A 34 mm supply hose runs along the outside of a robot arm, and this piece carries its clamp at the shoulder. Positions are from the shoulder axis (u along the link away from the base, v across) and heights from the link's middle plane.

- Four steel pillars at (-90, -74), (-90, 55) and (67.5, ±39) have shoulders at height 126. Above them are necks 6.2 across and 6 long, with M4 screws and 9 mm washers on top.
- The cover beneath rises to 125. Two of its screws, in 7.5 mm recesses at (0, ±78), must stay within reach of a driver.
- The clamp's foot, 34 along the hose and 78 across, sits at height 205, centred on (-55, 0). Two 4.2 x 16 tapping screws, 66 apart, pass its 5.5 mm thickness.
- The hose's centre is 38 above that foot. Allow for a 100 N tug along it.
- Indoors, carbon dust. Yearly need: 50.

A plate on four scattered points with a tall stand on it is one printed piece in PA12, and 50 a year wouldn't pay for a mould.

The plate is 6 mm thick, as long as the pillars' necks. The M4 washers therefore seat on steel and don't squeeze the nylon, which would creep. Its underside clears the cover by 1 mm.

In the middle the plate is a 148 mm disc about the shoulder axis. Its edge stops at the recesses of the two cover screws, so the cover's screws can be reached with the bracket in place.

The stand rises 73 mm to the clamp. It is a box of 34 x 78 with a 26 x 52 hollow: 4 mm walls along the sides and 13 mm at the ends, where the 3.3 mm pilot holes go 12 deep. The tug bends its root with 100 N x 111 mm = 11 N m, about 1 MPa.

The part in OpenSCAD (millimetres):

```openscad
// Shoulder hose bracket.
//
// The shoulder axis lies at x = 400, z = 25: u runs along +X, v along +Z, and heights run along -Y from the link's middle plane, y = 0.

$fn = 180;
eps = 0.01;

SHOULDER_UP = 400;
SHOULDER_Z = 25;
COLUMN_FACE = 96;
COVER_RECESS = 7.5;
CLAMP_LENGTH = 34;
CLAMP_SCREWS = 33;
BRACKET_THICK = 6;
BRACKET_LEG = 30;
SHOULDER_CLAMP = [345, 205];
PILLAR_TOP = 6.2;

// (x, z) of a side cover's screws, just inside its outline.
screw_radius = 77.9;
function hub_screw(a) = [SHOULDER_UP + screw_radius * cos(a), SHOULDER_Z + screw_radius * sin(a)];

// The four places on a drive cover where a hose bracket's pillars stand in for its screws.
legs = [[310, -49], [310, 80.3], hub_screw(30), hub_screw(-30)];

under = COLUMN_FACE + BRACKET_LEG;
top = under + BRACKET_THICK;
clamp = SHOULDER_CLAMP;


module disc(d, z0, z1, spots = [[0, 0]]) {
    for (p = spots)
        translate([p[0], p[1], z0])
            cylinder(d = d, h = z1 - z0);
}

module slab(w, h, z0, z1, r) {
    translate([0, 0, z0])
        linear_extrude(z1 - z0)
            offset(r = r)
                square([w - 2 * r, h - 2 * r], center = true);
}

module plate() {
    translate([0, 0, under])
        linear_extrude(BRACKET_THICK) {
            polygon(legs);
            translate([SHOULDER_UP, SHOULDER_Z])
                circle(d = 2 * screw_radius - COVER_RECESS);
            for (p = legs)
                translate(p)
                    circle(d = 16);
        }
}

module bracket() {
    difference() {
        union() {
            plate();
            translate([clamp[0], SHOULDER_Z, 0])
                slab(CLAMP_LENGTH, 2 * CLAMP_SCREWS + 12, under, clamp[1], 6);
        }
        translate([clamp[0], SHOULDER_Z, 0]) {
            slab(CLAMP_LENGTH - 8, 2 * CLAMP_SCREWS - 14, top, clamp[1] + eps, 3);
            disc(3.3, clamp[1] - 12, clamp[1] + eps, [[0, -CLAMP_SCREWS], [0, CLAMP_SCREWS]]);
        }
        disc(PILLAR_TOP + 0.3, under - eps, top + eps, legs);
    }
}

rotate([90, 0, 0])
    bracket();
```
